Where a shielded plug meets its port there is a gap all round that would leak radio noise. This part closes it and joins the two metal housings electrically.
- Seat: a groove round the plug's nose, 16.64 x 5.04 mm at its bottom and 0.95 long, directly in front of the plug's flat body face.
- It is fitted over the nose's front, 17.14 x 5.54, and must stay in the groove by itself.
- Port: a flat face round an opening of 17.74 x 5.84. Latched, that face stops about 0.6 mm from the body.
- Latched, the nose can lie up to 0.10 off centre in width and 0.15 in height.
- The latch must hold the squeeze, so a few newtons are wanted.
- Room: 19.0 wide, because of the next plug; the latch passes 1.2 above the nose.
- Air to 60 °C, repeated plugging, 200,000 a year.

The gap needs something soft, springy and conductive that stretches over the nose. That is silicone of 30 Shore A filled with nickel-graphite, injection moulded.

The opening is 16.34 x 4.74, 0.3 under the groove each way, so the ring grips once it has snapped in. Outside it is 18.4 x 6.8 as moulded and about 18.7 x 7.1 when stretched. It then overlaps the port's face by 0.48 at each side, and still by 0.38 with the nose hard over.

At the root it is 0.9 thick and fills the groove with 0.05 to spare. A solid 0.9 section would press hard on the latch when closed to 0.6. Both faces therefore slope over the outer 0.6 to a rim of 0.5, which can bend toward the body as well as compress. With both faces alike it can't be fitted the wrong way round.

The model, in CadQuery:

```python
"""EMI gasket. Conductive silicone of 30 Shore A, filled with nickel-graphite, as moulded. It goes on either way round.
It is stretched into the groove at the root of the nose; the port's face squeezes it against the body."""

import math

import cadquery as cq

NOSE_W = 17.14
NOSE_H = 5.54
BODY_W = 18.7
GASKET_T, GASKET_SEAT, STRETCH = 0.9, 0.25, 0.3  # it lies in a groove, and is as wide as the body once it is stretched
GASKET_RIM, GASKET_BEVEL = 0.5, 0.6  # both faces slope to a thin rim, which gives way to the port's face

proud = (BODY_W - NOSE_W) / 2
slope = (GASKET_T - GASKET_RIM) / 2
outline = (
    cq.Sketch()
    .rect(BODY_W - STRETCH, NOSE_H + 2 * proud - STRETCH)
    .vertices()
    .fillet(proud)
)

# the upper half, from the middle of the rim, then its mirror image
gasket = (
    cq.Workplane("XY")
    .placeSketch(outline)
    .extrude(GASKET_RIM / 2)
    .faces(">Z")
    .workplane()
    .placeSketch(outline)
    .extrude(slope, taper=math.degrees(math.atan2(GASKET_BEVEL, slope)))
    .faces(">Z")
    .workplane()
    .rect(NOSE_W - 2 * GASKET_SEAT - STRETCH, NOSE_H - 2 * GASKET_SEAT - STRETCH)
    .cutThruAll()
    .mirror("XY", union=True)
    .translate((0, 0, GASKET_T / 2))
)

result = gasket
```
